A safety scanner looks out at 45° from a truck's rear corner, 142 mm above the floor, where shoes and pallets knock it; this part shields it from above. From the middle of the scanner's back, the scanner is 64 mm wide, reaches 34 down, 66 up and 64 outward, and scans forward and sideways through its upper 44 mm. It is held by two M4 screws, 44 mm apart at mid-height, to a steel seat 90 wide and 38 high each way, with its cable leaving 20 below the middle. Allow for a 200 N knock on the outer edge; 200 trucks are built a year.

The scanner must keep its view to the front and both sides, so the hood has only a back and a roof: one strip, 84 mm wide, with one bend. The roof passes 8 mm above the scanner and 18 mm beyond its front, so it meets a knock from above first. Its underside is 216 mm above the floor: anything lower, such as an empty pallet 144 mm high, can still strike the scanner's front.

A 200 N knock at the roof's edge acts 84 mm from the back plate. At the seat's upper edge that gives 16.8 N m on a section of 84 x 4 mm: 75 MPa. In 2 mm sheet it would be 300 MPa, above the yield of S235.

The back is clamped between scanner and seat by the scanner's own screws, through 4.5 mm holes, so the hood needs no fixings. A 14 mm hole passes the cable. The laser-cut edges are broken at 45° before painting. That alone would not blunt the roof's two outer corners, which stand out at shin height, 220 mm above the floor, where square ones can gash a leg. They are therefore cut to a 15 mm radius; the roof still covers the whole scanner.

CAD program (build123d, mm):

```python
"""Rear hood. The origin is the middle of the scanner's back; y points up and z outward, so that UP and DOWN below mean outward and inward."""

import math
from build123d import *

UP = (0, 0, 1)
DOWN = (0, 0, -1)
RIGHT = (1, 0, 0)
CLEAR = {3: 3.4, 4: 4.5, 5: 5.5, 6: 6.6, 8: 9, 10: 11, 12: 13.5, 16: 17.5, 20: 22}
CUT = Mode.SUBTRACT


def grid(us, vs):
    return [(u, v) for u in us for v in vs]


SCANNER_HOLES = grid((-22, 22), (0,))
HOOD_T = 4
SCANNER_WAY = -20
SMALL_WAY = 14


def lengthwise(x):
    """Sketch in (y, z); extrudes toward +x."""
    return Plane.YZ.offset(x)


def at(point, axis=UP, across=None):
    """A place whose z lies along axis and whose x lies along across."""
    across = across or (RIGHT if abs(Vector(axis).Z) > 0.99 else Vector(UP).cross(Vector(axis)))
    return Plane(point, x_dir=across, z_dir=axis).location


def outline(*corners, mode=Mode.ADD):
    """A polygon; a corner (u, v, r) is rounded."""
    points, stops = [Vector(*c[:2]) for c in corners], []
    for k, corner in enumerate(corners):
        p, r = points[k], corner[2] if len(corner) > 2 else 0
        a, b = (points[k - 1] - p).normalized(), (points[(k + 1) % len(points)] - p).normalized()
        half = math.radians(a.get_angle(b)) / 2
        stops.append([p + a * (r / math.tan(half)), p + (a + b).normalized() * (r / math.sin(half) - r), p + b * (r / math.tan(half))] if r else [p])
    edges = []
    for here, after in zip(stops, stops[1:] + stops[:1]):
        edges += [Edge.make_three_point_arc(*here)] if len(here) > 1 else []
        edges += [Edge.make_line(here[-1], after[0])] if (here[-1] - after[0]).length > 1e-6 else []
    face = Face(Wire(edges))
    add(face if face.normal_at().Z > 0 else -face, mode=mode)


def folded(points, t, r=None):
    """The section of a folded sheet that lies to the left of these points; r is the inside radius."""
    r, points = r or t, [Vector(*p) for p in points]
    ways = [(b - a).normalized() for a, b in zip(points, points[1:])]
    near, far = [], []
    for k, p in enumerate(points):
        a, b = ways[max(k - 1, 0)], ways[min(k, len(ways) - 1)]
        q, turn = p + Vector(-a.Y - b.Y, a.X + b.X) * (t / (1 + a.dot(b))), a.cross(b).Z
        radii = (0, 0) if abs(turn) < 1e-9 else (r + t, r) if turn > 0 else (r, r + t)
        near.append((p.X, p.Y, radii[0]))
        far.append((q.X, q.Y, radii[1]))
    outline(*near, *reversed(far))


def boss(d, start, way, length, mode=Mode.ADD):
    with Locations(at(start, way)):
        Cylinder(d / 2, length, align=(Align.CENTER, Align.CENTER, Align.MIN), mode=mode)


def drill(d, start, way, length):
    boss(d, start, way, length, CUT)


drop = 38
hole = CLEAR[4]

with BuildPart() as hood:
    with BuildSketch(lengthwise(-42)):
        folded([(74, 82), (74, 0), (-drop, 0)], HOOD_T)
    extrude(amount=84)
    fillet(hood.edges().filter_by(Axis.Y).group_by(Axis.Z)[-1], 15)  # the roof's outer corners stand out at shin height
    for u, v in SCANNER_HOLES:
        drill(hole, (u, v, 0), DOWN, HOOD_T)
    drill(SMALL_WAY, (0, SCANNER_WAY, 0), DOWN, HOOD_T)

result = hood.part
```
